In an outrunner motor for racing drones, the bell links the magnet ring to shaft and propeller. Measure heights from the motor's mounting face.

- Shaft: 5.025 mm seat, pressed in, with a 6.5 mm collar whose top is at 12.8 mm.
- Propeller: 13.5 mm hub, 5.1 mm bore, seated at 16.7 mm and clamped down by a nut.
- Steel ring: 25.3 mm bore, 27.9 mm outside, from 4.2 to 11.2 mm, glued to the bell and centred by it.
- Fourteen magnets in that ring, each 21 degrees wide and 1.4 mm thick, tops at 10.1 mm. They must be evenly spaced while their glue sets.
- Stator inside: 22 mm across to 9.9 mm, coils within 21 mm up to 10.9 mm. A 10 mm tube ends at 11.5 mm.
- The coils need cooling air from above.
- 25,000 rpm, 0.096 N m.

A year's need is 1,200.

At 25,000 rpm the bell must be light and run true, so it is turned from 7075 aluminium, with windows and magnet seats milled afterwards.

The bore runs from 12.8 to 16.7 mm, so the propeller nut squeezes the bell against the shaft's collar and friction there helps the press fit carry the torque. The seat on top is 12 mm across.

A spigot of 25.28 mm centres the steel ring with 0.02 mm of play. Its lower edge is cut into fourteen teeth, 1.2 mm high. Each magnet's top slips between two of them with 0.03 mm at each side, so the pitch needs no jig.

Ten windows in the sloping shoulder let air reach the coils and leave ribs 1.8 mm wide. The roof's underside, at 12.8 mm in the middle, clears the coils by at least 1.5 mm. The finish is black anodising.

The part in CadQuery (millimetres):

```python
"""Bell."""

import math
import cadquery as cq

BELL_D = 27.9
SEAT_Z = 16.7
RING_FIT = 0.02
RING_Z, RING_H = 4.2, 7
RING_BORE = 25.3  # leaves iron enough behind the magnets to carry their flux below its knee
POLES = 14
MAGNET_ARC = 21
SPIGOT_H = 1.1
COMB_H, COMB_PLAY = 1.2, 0.03  # the spigot ends in teeth, which space the magnets
BELL_SHOULDER = [(BELL_D / 2, 11.6), (12.8, 13.5), (10.3, 14.4), (6, 15.2)]  # radius, height
BELL_SEAT_D, BELL_BORE, BELL_ROOF_D, BELL_ROOF = 12, 23.6, 19.6, 12.8
WINDOWS, WINDOW_FROM, RIB_W, WINDOW_R = 10, 10, 1.8, 1.1
SHAFT_D = 5
LEAD_IN = 0.3
RING_TOP = RING_Z + RING_H
MAGNET_TOP = RING_TOP - SPIGOT_H


def bell_profile():
    spigot, foot = (RING_BORE - RING_FIT) / 2, MAGNET_TOP - COMB_H
    seat, bore = BELL_SEAT_D / 2, SHAFT_D / 2
    return [(BELL_BORE / 2, foot), (spigot - LEAD_IN, foot), (spigot, foot + LEAD_IN), (spigot, RING_TOP), (BELL_D / 2, RING_TOP), *BELL_SHOULDER,
            (seat, SEAT_Z), (bore, SEAT_Z), (bore, BELL_ROOF + LEAD_IN), (bore + LEAD_IN, BELL_ROOF), (BELL_ROOF_D / 2, BELL_ROOF), (BELL_BORE / 2, BELL_SHOULDER[0][1])]


def bell_window():
    """One opening between two cooling ribs."""
    half = math.pi / WINDOWS
    side = lambda x: x * math.tan(half) - RIB_W / 2 / math.cos(half)
    out = BELL_D / 2 + 2.5
    low = BELL_SHOULDER[0][1] + 0.2
    return (
        cq.Workplane("XY", origin=(0, 0, low))
        .polyline([(WINDOW_FROM, -side(WINDOW_FROM)), (out, -side(out)), (out, side(out)), (WINDOW_FROM, side(WINDOW_FROM))])
        .close()
        .extrude(SEAT_Z - low)
        .edges("|Z")
        .fillet(WINDOW_R)
    )


def magnet_seat():
    """The gap between two teeth of the spigot, which takes the top of one magnet."""
    half = math.radians(MAGNET_ARC / 2)
    side = [(x, x * math.tan(half) + COMB_PLAY) for x in (BELL_BORE / 2 - 1.8, RING_BORE / 2 + 1.5)]
    return (
        cq.Workplane("XY", origin=(0, 0, MAGNET_TOP - COMB_H))
        .polyline([(x, -y) for x, y in side] + side[::-1])
        .close()
        .extrude(COMB_H)
    )


bell = cq.Workplane("XZ").polyline(bell_profile()).close().revolve(360, (0, 0, 0), (0, 1, 0))

window = bell_window()
for k in range(WINDOWS):
    bell = bell.cut(window.rotate((0, 0, 0), (0, 0, 1), 360 * k / WINDOWS))

seat = magnet_seat()
for k in range(POLES):
    bell = bell.cut(seat.rotate((0, 0, 0), (0, 0, 1), 360 * k / POLES))

result = bell
```
